A tractor's long bonnet is lifted by a gas strut on each side. The strut's upper eye needs a fixing under the bonnet; 300 a year.

- Datum: the eye's axis, level and crosswise. The bonnet's 2 mm steel skin is 43 mm above it, flat, and falls 3.4° toward the front when shut.
- A hollow stiffener, 20 mm deep and with its corners rounded to 4 mm, crosses under the skin. Its near face is 39 mm ahead of the axis.
- The eye turns on a shoulder screw with a 10 × 10 mm shoulder and an M8 thread 13 mm long, put in from the middle of the vehicle.
- Outboard of the face that the shoulder seats on, 30 mm are free before the body side.
- The strut pushes with 900 N, and its direction turns as the bonnet opens through 50°.
- Splashed now and then.

900 N isn't much, but 43 mm below a 2 mm skin it makes 39 N·m, which would flex the sheet and crack a weld that stood on it alone. So the lug is welded to two things: the skin, over 86 mm of length, and the stiffener's face, over the 12 mm that are flat between its rounded corners. The stiffener then takes the push.

The outline follows from that. A 13 mm radius surrounds the eye's axis, one flank runs back to a heel on the skin, and the other goes forward to the stiffener's lower corner.

Thickness comes from the screw. In 15 mm plate all 13 mm of its M8 thread engage, so no nut is needed on the outboard side, and 15 mm stay free to the body. Laser-cut S235 is strong enough and welds well to the thin sheet.

The part in FreeCAD (millimetres):

```python
"""Strut lug."""

import math
import FreeCAD as App
import Part
from FreeCAD import Vector


def sin(degrees):
    return math.sin(math.radians(degrees))


def cos(degrees):
    return math.cos(math.radians(degrees))


BONNET_FALL = 3.4
BONNET_X = 896
BONNET_Z = 1062
BONNET_T = 2
STIFFENER, STIFFENER_AT = (40, 20, 2), (100, 565, 960, 1358)
STRUT_LUG_T = 15
STRUT_TOP = (1400, 987)


def relative(point, origin):
    return Vector(point[0] - origin[0], point[1] - origin[1], 0)


def eye_and_root(root_a, root_b, radius):
    """A lug: an eye at the origin, with straight flanks to the two ends of its root."""
    hand = math.copysign(1, root_a.x * root_b.y - root_a.y * root_b.x)
    angles = [math.atan2(root.y, root.x) + way * math.acos(radius / root.Length) for root, way in ((root_a, -hand), (root_b, hand))]
    a, b = [Vector(radius * math.cos(angle), radius * math.sin(angle), 0) for angle in angles]
    away = (root_a * (-1 / root_a.Length) - root_b * (1 / root_b.Length)).normalize()
    flanks = Part.makePolygon([a, root_a, root_b, b])
    eye = Part.Arc(b, away * radius, a).toShape()
    return Part.Face(Part.Wire(flanks.Edges + [eye]))


def on_bonnet(along, down, origin):
    """A point under the bonnet's skin, seen from the side, from that origin."""
    deep = BONNET_T + down
    return relative((BONNET_X + along * cos(BONNET_FALL) - deep * sin(BONNET_FALL), BONNET_Z - along * sin(BONNET_FALL) - deep * cos(BONNET_FALL)), origin)


def against_stiffener(k, origin):
    """The lower and upper corner of a lug where it butts against that stiffener."""
    return [on_bonnet(STIFFENER_AT[k] - STIFFENER[0] / 2, down, origin) for down in (STIFFENER[1], 0)]


def make_strut_lug():
    heel, (low, high) = on_bonnet(STRUT_TOP[0] - BONNET_X - 45, 0, STRUT_TOP), against_stiffener(1, STRUT_TOP)
    thickness = Vector(0, 0, STRUT_LUG_T)
    lug = eye_and_root(heel, low, 13).extrude(thickness)
    corner = Part.Face(Part.makePolygon([heel, low, high, heel])).extrude(thickness)
    hole = Part.makeCylinder(8 / 2, STRUT_LUG_T)
    return lug.fuse(corner).removeSplitter().cut(hole)


result = make_strut_lug()
Part.show(result)
```
